We need the rear blade, the upper jaw of one-handed poultry shears, 50,000 a year, for wet use; measure from the pivot axis, x towards the handles, y up, shear face at z = 0. It must stay in touch with a mating edge that runs from (-36, 10) to (-96, 20) when shut, hold slippery skin and cut bone from 20 mm out, with 400 N squeezed at x = 100. It takes an M6 pivot screw whose thread starts 0.7 mm behind the face; half a spring coil, 13.6 to 17.6 mm across and 2.7 mm deep, with a leg ending at (6.3, -8.8); a 3 mm stop pin at (-11.5, -4.6); an M3 latch screw at (19.3, -4.5) over an 8 mm washer; and a moulded grip, 12 mm thick and centred on z = 0, along (90, 5) and (138, -7).

The blade has to hold an edge on bone and survive washing, so it is 420 stainless at 54 HRC, blanked from 4.4 mm strip and ground to 4 mm. The inner face of the jaw bows 0.2 mm towards its mate at the point, which keeps the edges pressed together. The edge is ground at 55° for bone, with 34 gullets 2 mm apart that stop skin sliding out.

The ring groove, 3 mm wide and 2.85 mm deep, leaves 1.15 mm of steel behind the spring. A 6.4 mm relief clears the start of the M6 thread, and a shallow seat takes the latch's washer. The shank is narrowest at x = 30, where it is 10.3 mm wide: 400 × 70/71 = 395 MPa, against a yield of about 1400 MPa.

The tang is cranked 1.6 mm forward, close to the middle of the grip, and four 2.5 mm holes let the plastic key through it.

The model, in FreeCAD:

```python
"""Rear blade."""

import math
import FreeCAD as App
import Part
from FreeCAD import Vector

LOWER_HANDLE = [
    (26.8, -10, 6), (34.1, 4, 6.5), (61.5, 10, 240), (97.5, 12, 95), (134, 3.5, 100), (159, -15.5, 4.5),
    (152, -22, 5), (127, -6.5, 90), (96.5, 1.5, 70), (69, -4, 38), (52, -20, 13), (31.5, -16.1, 9.5)]
COVER = 2.4  # plastic beside the tangs, which follow the handles
KEYS, KEY_D = [(40, -6.5), (50, -6.5)], 2.5  # holes that key the lower handle to its tang
CRANK, TANG_Z = (55, 82), -0.3  # the tangs are cranked into the grips' middle, a little nearer the back
LOWER_SUPPORTS = [(90, 5.5), (138, -7.2)]
BLADE_T, STOCK = 4, 0.1  # as ground, and the least that the wheel takes off a face
REAR_BLADE = [
    (36, -14.5, 8), (31, -11.3, 6), (8, -11.3, 60),  # shank
    (-13.5, -10, 6), (-18, 0.5, 2.5), (-59, 0.5, 130), (-99.5, 14, 2.5), (-98, 20.8, 2.5),  # jaw
    (-73, 15.3, 170), (-7, 14.1, 28), (7, 8.3, 15), (15, 2.3, 15), (32, -1.5, 6), (38, 2, 8)]  # back and shank
SET, SET_SPAN = 0.2, (-5, -96)  # each jaw bows inward by so much, and is drawn unsprung: the edges press with 8 to 12 N where they cross
REAR_EDGE, REAR_POINT = [(-99, 20.9), (-60, 4), (-20, 1.3)], [[(-94.5, 23), (-94.5, 10)]]
FACET_ANGLE = 55
TEETH, TOOTH_PITCH, TOOTH_R, TOOTH_DEPTH = 34, 2, 1.2, 0.4  # the rear edge is serrated from the heel on, and holds what the front edge cuts
PIVOT_M = 6
RELIEF_D, RELIEF_DEPTH = 6.4, 1.2  # in the rear blade, for the thread's run-out
WIRE_W = 2
COIL_R = 7.8
LEG_L = 7.5
LEG_ANGLE = -98
GROOVE_R, GROOVE_W, GROOVE_DEPTH, GROOVE_CORNER = 7.8, 3, 2.85, 0.2
PIN_D = 3
PIN_R = 12.4
PIN_ANGLE = 202
LATCH_AT = (19.3, -4.5)
LATCH_M = 3
SEAT_D, SEAT_DEPTH = 8.2, 0.5
STRIP_T = BLADE_T + SET + 2 * STOCK
SET_R = (SET_SPAN[0] - SET_SPAN[1]) ** 2 / (2 * SET)
PIN_AT = (PIN_R * math.cos(math.radians(PIN_ANGLE)), PIN_R * math.sin(math.radians(PIN_ANGLE)))


def directions(points, k):
    """Unit vectors along the sides that enter and leave a corner."""
    return (points[k] - points[k - 1]).normalize(), (points[(k + 1) % len(points)] - points[k]).normalize()


def outline(corners):
    """A closed polyline, each corner (x, y, radius) rounded by its own radius."""
    points = [Vector(x, y, 0) for x, y, _ in corners]
    arcs = []
    for k, (_, _, radius) in enumerate(corners):
        u, v = directions(points, k)
        half = u.getAngle(v) / 2
        start = points[k] - u * (radius * math.tan(half))
        middle = points[k] + (v - u).normalize() * (radius / math.cos(half) - radius)
        end = points[k] + v * (radius * math.tan(half))
        arcs.append((start, middle, end))
    edges = []
    for k, arc in enumerate(arcs):
        edges.append(Part.LineSegment(arcs[k - 1][2], arc[0]).toShape())
        edges.append(Part.Arc(*arc).toShape())
    return Part.Wire(edges)


def inset(corners, by):
    """The corners of an outline that lies evenly inside the given one."""
    points, inner = [Vector(x, y, 0) for x, y, _ in corners], []
    for k, corner in enumerate(corners):
        u, v = directions(points, k)
        shift = (u + v) * (by / (1 + u.dot(v)))
        inner.append((points[k].x + shift.y, points[k].y - shift.x, corner[2] + math.copysign(by, u.cross(v).z)))
    return inner


def rear_corners():
    return REAR_BLADE + inset(LOWER_HANDLE, COVER)[2:-1]


def bow(x):
    """How far a jaw's inner face stands over the shear plane."""
    return (x - SET_SPAN[0]) ** 2 / (2 * SET_R)


def plate(corners):
    """A blade before its edges: the bowed jaw, the flat hub and shank, and the cranked tang, which is not ground."""
    (start, end), tip, tail = CRANK, -105, 165
    inner, outer = SET + STOCK, -(BLADE_T + STOCK)
    crank = TANG_Z + (BLADE_T - SET) / 2  # how far the tang is cranked along z
    middle = (SET_SPAN[0] + tip) / 2
    jaw = Part.Arc(
        Vector(SET_SPAN[0], -50, 0), Vector(middle, -50, bow(middle)), Vector(tip, -50, bow(tip))).toShape()
    sides = Part.makePolygon([Vector(x, -50, z) for x, z in [
        (tip, bow(tip)),
        (tip, -BLADE_T),
        (start, -BLADE_T),
        (start, outer),
        (end, outer + crank),
        (tail, outer + crank),
        (tail, inner + crank),
        (end, inner + crank),
        (start, inner),
        (start, 0),
        (SET_SPAN[0], 0),
    ]])
    profile = Part.Face(Part.Wire([jaw] + sides.Edges)).extrude(Vector(0, 100, 0))
    strip = Part.Face(outline(corners)).extrude(Vector(0, 0, 2 * STRIP_T))
    return strip.translated(Vector(0, 0, -STRIP_T)).common(profile)


def edge_line(points):
    points = [Vector(x, y, 0) for x, y in points]
    curve = Part.Arc(*points) if len(points) == 3 else Part.LineSegment(*points)
    return curve.toShape()


def bevel(path, angle):
    """What the wheel takes off along an edge: a slope that rises from the foot, and the stock beyond it."""
    slope, low, high, beyond = math.tan(math.radians(angle)), -0.5, BLADE_T + 0.5, 8
    toe = low / slope
    at, along = path.valueAt(path.FirstParameter), path.tangentAt(path.FirstParameter)
    inward = Vector(-along.y, along.x, 0)
    section = [(toe - beyond, -low), (toe, -low), (high / slope, -high), (toe - beyond, -high), (toe - beyond, -low)]
    face = Part.Face(Part.makePolygon([at + inward * x + Vector(0, 0, z) for x, z in section]))
    if isinstance(path.Curve, Part.Circle):
        turn = math.degrees(path.LastParameter - path.FirstParameter)
        return face.revolve(path.Curve.Center, path.Curve.Axis, turn)
    return face.extrude(along * path.Length)


def gullets():
    """Centres of the scallops between the teeth."""
    edge, centres = edge_line(REAR_EDGE), []
    for k in range(TEETH):
        t = 1 - k * TOOTH_PITCH / edge.Length
        u = edge.FirstParameter + t * (edge.LastParameter - edge.FirstParameter)
        at, along = edge.valueAt(u), edge.tangentAt(u)
        centres.append((at.x + along.y * (TOOTH_R - TOOTH_DEPTH), at.y - along.x * (TOOTH_R - TOOTH_DEPTH)))
    return centres


def groove():
    """The spring's ring and leg slot in an inner face."""
    off = COIL_R + WIRE_W / 2 - GROOVE_W / 2  # centre line of the slot whose outer wall a leg of the spring bears on
    near, far = off - GROOVE_W / 2, off + GROOVE_W / 2
    rim = GROOVE_R + GROOVE_W / 2
    mouth = Vector(far, math.sqrt(rim**2 - far**2), 0)
    inlet = Vector(near, math.sqrt(rim**2 - near**2), 0)
    far_end, near_end = Vector(far, LEG_L, 0), Vector(near, LEG_L, 0)
    wire = Part.Wire([
        Part.LineSegment(mouth, far_end).toShape(),
        Part.Arc(far_end, Vector(off, LEG_L + GROOVE_W / 2, 0), near_end).toShape(),
        Part.LineSegment(near_end, inlet).toShape(),
        Part.Arc(inlet, Vector(0, -rim, 0), mouth).toShape(),
    ])
    ring = Part.Face(wire).extrude(Vector(0, 0, -GROOVE_DEPTH))
    ring = ring.cut(Part.makeCylinder(GROOVE_R - GROOVE_W / 2, GROOVE_DEPTH, Vector(0, 0, -GROOVE_DEPTH)))
    floor = [edge for edge in ring.Edges if edge.BoundBox.ZMax < -GROOVE_DEPTH / 2]
    return ring.makeFillet(GROOVE_CORNER, floor).rotated(Vector(0, 0, 0), Vector(0, 0, 1), LEG_ANGLE)


def bore(at, diameter, depth):
    """A hole's volume, from the shear plane down."""
    return Part.makeCylinder(diameter / 2, depth, Vector(at[0], at[1], -depth))


def through(at, diameter):
    """A hole's volume, through the whole strip."""
    return Part.makeCylinder(diameter / 2, 4 * STRIP_T, Vector(at[0], at[1], -2 * STRIP_T))


flare = 1 / math.tan(math.radians(FACET_ANGLE))
blade = plate(rear_corners())
for tool in (
    bore((0, 0), PIVOT_M, 2 * STRIP_T),
    bore((0, 0), RELIEF_D, RELIEF_DEPTH),
    bore(LATCH_AT, LATCH_M, 2 * STRIP_T),
    bore(LATCH_AT, SEAT_D, SEAT_DEPTH),
    through(PIN_AT, PIN_D),
    *[through(at, KEY_D) for at in KEYS + LOWER_SUPPORTS],
    groove(),
):
    blade = blade.cut(tool)
for line in (REAR_EDGE, *REAR_POINT):
    blade = blade.cut(bevel(edge_line(line), FACET_ANGLE))

blade = blade.cut([
    Part.makeCone(
        TOOTH_R + (STRIP_T - SET) * flare, TOOTH_R - SET * flare, STRIP_T, Vector(x, y, SET - STRIP_T))
    for x, y in gullets()])

result = blade.removeSplitter()
Part.show(result)
```
